- Front of a panning sensor box on a robot arm. It closes the box, carries five sensors and protects the box's lower front edge from knocks.
- Datum: middle of the box's open front, y to the right seen from the front, z up.
- Box: 92 mm wide, 70 mm high, printed nylon, with M3 inserts at (±40, ±29).
- Sensors hang behind the plate on M2.5 screws, to the left and right of each lens. Lens diameter, centre and screw distance:
  - depth camera: 14, (-13, 17), 34
  - thermal camera: 12, (23, 16), 19
  - colour camera: 14, (-21, -14), 21
  - infrared thermometer: 6, (1.5, -14), 13
  - gas sensor: 12, (23, -14), 19
- Under the box, a servo's front side stands 33 mm behind the box's front.
- Rubble and dust. Three a year.

All five sensors mount on this one sheet, so they keep their aim relative to each other and come off together with four screws. I cut it from 2 mm 5052, which bends without cracking. All holes are lasered in the flat.

Each lens gets a hole 0.5 mm larger than itself, with two 2.9 mm screw holes beside it. The outline matches the box's 92 mm width and its top edge.

At the bottom the sheet is bent back once, with a 2 mm inside radius, to make a lip under the box. The lip runs 2 mm below the nylon, so a light knock reaches metal first. It is 32 mm long over the bend and stops 3 mm short of the servo. The bend also stiffens the lower edge. Anodising protects the surface without adding a thickness that would matter at the lenses.

CAD program (CadQuery, mm):

```python
"""Face plate. It closes the sensor box, and its lip guards the underside.

Here x is forward, y up and z to the left seen from the front; the brief's datum lies at (54, 67, 0)."""

import cadquery as cq

CLEARANCE = {2.5: 2.9, 3: 3.4, 4: 4.5, 5: 5.5, 6: 6.6, 8: 9}  # ISO 273 medium
SERVO_20 = (42, 84, 3, 34, 28, 2, 20, 7)  # side, length, thread, distance of the case's holes, horn's diameter, height and bolt circle, pilot bore
HEAD_BOX = (85, 92, 70)
HEAD_REAR = -31
HEAD_Z = 32
FACE_T = 2
FACE_SPOTS = [(y, z) for y in (-40, 40) for z in (-29, 29)]
SENSORS = {  # width, height, depth, lens, distance of the screws, y and z on the face
    "Depth camera": (42, 26, 22, 14, 34, -13, 17), "Thermal camera": (24, 22, 20, 12, 19, 23, 16), "Colour camera": (26, 24, 18, 14, 21, -21, -14),
    "Infrared thermometer": (18, 16, 14, 6, 13, 1.5, -14), "Carbon dioxide sensor": (24, 22, 16, 12, 19, 23, -14)}

HEAD_FRONT, HEAD_MID = HEAD_REAR + HEAD_BOX[0], HEAD_Z + HEAD_BOX[2] / 2
FACE_LINE = [(SERVO_20[0] / 2 + 3, HEAD_Z - 2 * FACE_T), (HEAD_FRONT + FACE_T, HEAD_Z - 2 * FACE_T), (HEAD_FRONT + FACE_T, HEAD_Z + HEAD_BOX[2])]

(rear, bottom), (front, _), (_, top) = FACE_LINE
bend = 2 * FACE_T  # outside radius; the inside radius is FACE_T

face = cq.Plane(origin=(HEAD_FRONT + FACE_T, HEAD_MID, 0), xDir=(0, 0, -1), normal=(1, 0, 0))
part = (
    cq.Workplane("XY")
    .moveTo(rear, bottom)
    .lineTo(front - bend, bottom)
    .tangentArcPoint((front, bottom + bend), relative=False)
    .lineTo(front, top)
    .lineTo(front - FACE_T, top)
    .lineTo(front - FACE_T, bottom + bend)
    .tangentArcPoint((front - bend, bottom + FACE_T), relative=False)
    .lineTo(rear, bottom + FACE_T)
    .close()
    .extrude(HEAD_BOX[1] / 2, both=True)
    .copyWorkplane(cq.Workplane(face))
    .pushPoints(FACE_SPOTS)
    .hole(CLEARANCE[3], FACE_T)
)
for _, _, _, lens, apart, y, z in SENSORS.values():
    part = (
        part.pushPoints([(y, z)])
        .hole(lens + 0.5, FACE_T)
        .pushPoints([(y - apart / 2, z), (y + apart / 2, z)])
        .hole(CLEARANCE[2.5], FACE_T)
    )

result = part
```
